Please design the shaft that turns two cams half a turn apart in a belt-driven piston pump, running at 153 rpm in dry air at 4 to 35 °C. Measured from the middle between the two cams, a ball bearing with an 8 mm bore and 7 mm width starts at 37 mm on each side; the cams have 10 mm bores and M4 set screws at 21 mm on each side, and a pulley with an 8 mm bore fills 48 to 65.4 mm on one side, with its M3 set screw at 51 mm. Each cam is pressed square to the shaft at 30 mm from the middle with up to 451 N, both at once in the worst case, and the torque is 0.62 N m before friction; 1,200 are needed a year.

Bending decides the strength. Each 451 N load acts 10.5 mm from the middle of its bearing, which gives 451 x 10.5 = 4,740 N mm, or about 51 MPa at a cam's flat. That is low for 42CrMo4. I harden it to 45 HRC against wear and fretting at the seats, and grind it in one set-up so that they run true to each other.

The middle is 9.97 mm across, so the cams slide on. It is 74 mm long, and its two shoulders locate the bearings. The journals are 8.006 mm, to grip the inner rings. The pulley's end is 7.97 mm, because one bearing has to slide over it to reach its seat. It stops at 64 mm, inside the pulley.

Three milled flats, 6 mm long and about 0.5 mm deep, take the set screws. The two for the cams face opposite ways and so set the half turn. A screw's burr stays below the round surface, and the cams still come off.

CAD program (FreeCAD, mm):

```python
"""Camshaft."""

import FreeCAD as App
import Part
from FreeCAD import Vector

HEAD_X = 30
CAM_W = 10
CHEEK_X = 37
SHAFT = 10
COLLAR = 8
PULLEY_X = 48
PULLEY_SCREW = 3
FLAT = 0.5
FLAT_LENGTH = 6
CAM_X = HEAD_X - CAM_W / 2 - COLLAR
CAM_FLATS = [(1, SHAFT, CAM_X + COLLAR / 2), (-1, SHAFT, -CAM_X - COLLAR / 2), (1, 8, PULLEY_X + PULLEY_SCREW)]  # side, diameter, place
JOURNAL = 8.006
CAMSHAFT = [(7, -44), (JOURNAL, -43.5), (JOURNAL, -CHEEK_X), (9.97, -CHEEK_X), (9.97, CHEEK_X), (JOURNAL, CHEEK_X), (JOURNAL, 45), (7.97, 45.5), (7.97, 63.5), (7, 64)]


def turned(steps):
    """Revolves (diameter, z) steps about z."""
    points = [Vector(0, 0, steps[0][1]), *[Vector(d / 2, 0, z) for d, z in steps], Vector(0, 0, steps[-1][1])]
    profile = Part.Face(Part.makePolygon(points + points[:1]))
    return profile.revolve(Vector(0, 0, 0), Vector(0, 0, 1), 360)


shaft = turned(CAMSHAFT)
for side, d, z in CAM_FLATS:
    y = side * (d / 2 - FLAT + 1)
    corner = Vector(-SHAFT / 2, y - 1, z - FLAT_LENGTH / 2)
    shaft = shaft.cut(Part.makeBox(SHAFT, 2, FLAT_LENGTH, corner))

result = shaft
Part.show(result)
```
